When a 7.7 kg drone slides in on its belly, this piece meets the ground with up to 500 N and must pass it to a frame at y 320–323 (mm aft of the spinner's tip; z from the thrust line). It sits on the outside of two 1 mm shells that meet in a glued seam on the centre line, where the belly falls from z −71 at y 226 to z −78 at y 335; a camera hatch starts at y 338, and a strap comes out of a slot at y 302–318, 10 to 14 mm left of centre, and must stay free. The camera's window reaches down to z −78 and may not touch the ground; behind it a rear skid, at y 511–586, also goes down to z −87. 60 pieces are needed a year.

The skid has to wear, follow a curved belly and reach the frame. Printed PA12 does all three without a tool.

A keel 8 mm wide goes down to z −87, level with the rear skid, which keeps the window 9 mm clear. Its flat sole runs from y 275 to 326, so its rear end lies under the frame. 500 N over all its 8 × 51 mm is 1.2 MPa, but the frame is stiff and the shells ahead of it give: if only the last 6 mm bear, it is 10 MPa, against some 45 that PA12 stands. The front rises at one in three, to ride over stones and tufts, and the rear at 45°.

The foot is a 0.9 mm skin shaped to the belly with 0.15 mm left for glue. It reaches 11 mm to each side, so it also laps the seam. Between y 301 and 319 the foot is cut away and only the keel runs on: the strap leaves beside it.

The model, in build123d:

```python
"""Front skid."""

import functools
import math
from build123d import *

BOND = 0.15                         # glue line
SKIRT = 6                           # a shell's form runs on past its rim by this much
PRINT_WALL = 0.9
HULL = [(43, 19, 19, -19, 0, 0.8, 0), (70, 33, 30, -33, -1, 0.8, 0.3), (118, 47, 46, -51, -4, 0.8, 0.8), (200, 58, 59, -68, -8, 0.78, 1),
        (317, 62, 67, -77, -12, 0.78, 1), (450, 62, 69, -80, -12, 0.79, 1), (600, 58, 66, -80, -12, 0.81, 1), (750, 50, 59, -72, -8, 0.84, 1),
        (900, 41, 50, -55, -2, 0.87, 1), (1020, 30, 43, -36, 5, 0.9, 0.9), (1100, 23, 37, -17, 10, 0.9, 0.8), (1172, 14, 31, 3, 17, 0.9, 0.6)]
BRIDLE_SLOT = [(302, -73), (302, -95), (318, -95), (318, -73)]                      # also the drain
SEAM_LAP = 11
SKIDS, SKID_Z, SKID_W = {"front": (225, 336), "rear": (511, 586)}, -87, 8


def smooth(rows, s):
    """The row at s, on curves that pass through the rows and never overshoot them."""
    def rate(i):
        return [(b - a) / (rows[i + 1][0] - rows[i][0]) for a, b in zip(rows[i], rows[i + 1])]

    def slope(i):
        if i in (0, len(rows) - 1):
            return rate(max(i - 1, 0))
        return [2 * p * q / (p + q) if p * q > 0 else 0 for p, q in zip(rate(i - 1), rate(i))]
    k = max(0, min(sum(r[0] <= s for r in rows) - 1, len(rows) - 2))
    h = rows[k + 1][0] - rows[k][0]
    t = (s - rows[k][0]) / h
    return [(1 + 2 * t) * (1 - t) ** 2 * a + t * (1 - t) ** 2 * h * p + t * t * (3 - 2 * t) * b + t * t * (t - 1) * h * q
            for a, b, p, q in zip(rows[k], rows[k + 1], slope(k), slope(k + 1))]


def sin(degrees):
    return math.sin(math.radians(degrees))


def cos(degrees):
    return math.cos(math.radians(degrees))


CUT = Mode.SUBTRACT


def block(x, y, z, place=Location()):
    """A box between pairs of limits."""
    return place * Solid.make_box(max(x) - min(x), max(y) - min(y), max(z) - min(z), Plane((min(x), min(y), min(z))))


def curve(poles):
    return Edge.make_bspline([Vector(p) for p in poles], [0] * 3 + list(range(len(poles) - 2)) + [len(poles) - 3] * 3, 3)


def closed(edge, *corners):
    return Wire([edge, *Wire.make_polygon([edge @ 1, *corners, edge @ 0], close=False).edges()])


def hull_poles(y, inset):
    """Control points (x, z) of the left half of the fuselage's section: flat back, shoulder, flank and round belly."""
    _, w, top, belly, mid, s, k = smooth(HULL, y)
    a, b = smooth(HULL, y - 1), smooth(HULL, y + 1)
    w, top, belly = (v - way * inset * math.hypot(1, (b[i] - a[i]) / 2) for v, way, i in ((w, 1, 1), (top, 1, 2), (belly, -1, 3)))
    square = [(0.15, 0.992), (0.45, 0.975), (s - 0.13, 0.955), (s, 0.93), (s + 0.035, 0.8), (0.97, 0.35), (1.03, -0.15), (0.86, -0.65), (0.42, -0.98),
              (0.12, -0.994)]
    ring = [(r * sin(t), r * cos(t)) for r, t in ((1, 8), (1.01, 22), (1.01, 36), (1.01, 50), (1.01, 62), (1.02, 80), (1.04, 105), (1.04, 135),
                                                  (1.03, 160), (1, 173))]
    unit = [(p[0] + k * (q[0] - p[0]), p[1] + k * (q[1] - p[1])) for p, q in zip(ring, square)]
    skirt = SKIRT + inset
    return [(-skirt, top + 0.05 * skirt), *((u * w, mid + v * (top - mid if v > 0 else mid - belly)) for u, v in unit),
            (-skirt, belly - 0.05 * skirt)]


@functools.cache
def hull(inset=0.0):
    """The left half of the fuselage, running on past the centre plane; an inset one is open at the nose."""
    first, last = HULL[0][0] - 3 * (inset > 0), HULL[-1][0] - inset
    stations = [first + (last - first) * (i / 27) ** 1.35 for i in range(28)]
    return Solid.make_loft([closed(curve([(x, y, z) for x, z in hull_poles(y, inset)])) for y in stations])


name = "front"

front, rear = SKIDS[name]
with BuildPart() as shoe:
    add(hull(-BOND - PRINT_WALL) & block((0, SEAM_LAP), (front, rear), (-100, -50)))
    add(block((-1, 20), (BRIDLE_SLOT[0][0] - 1, BRIDLE_SLOT[-1][0] + 1), (-100, -50)), mode=CUT)
    with BuildSketch(Plane.YZ):
        (a, za), (b, zb) = ((y, smooth(HULL, y)[3]) for y in (front + 1, rear - 1))
        Polygon((a, za), (a + 3 * (za - SKID_Z), SKID_Z), (b - (zb - SKID_Z), SKID_Z), (b, zb), (b, zb + 9), (a, za + 9), align=None)
    extrude(amount=SKID_W / 2)
    add(hull(-BOND), mode=CUT)
    mirror(about=Plane.YZ)

result = shoe.part
```
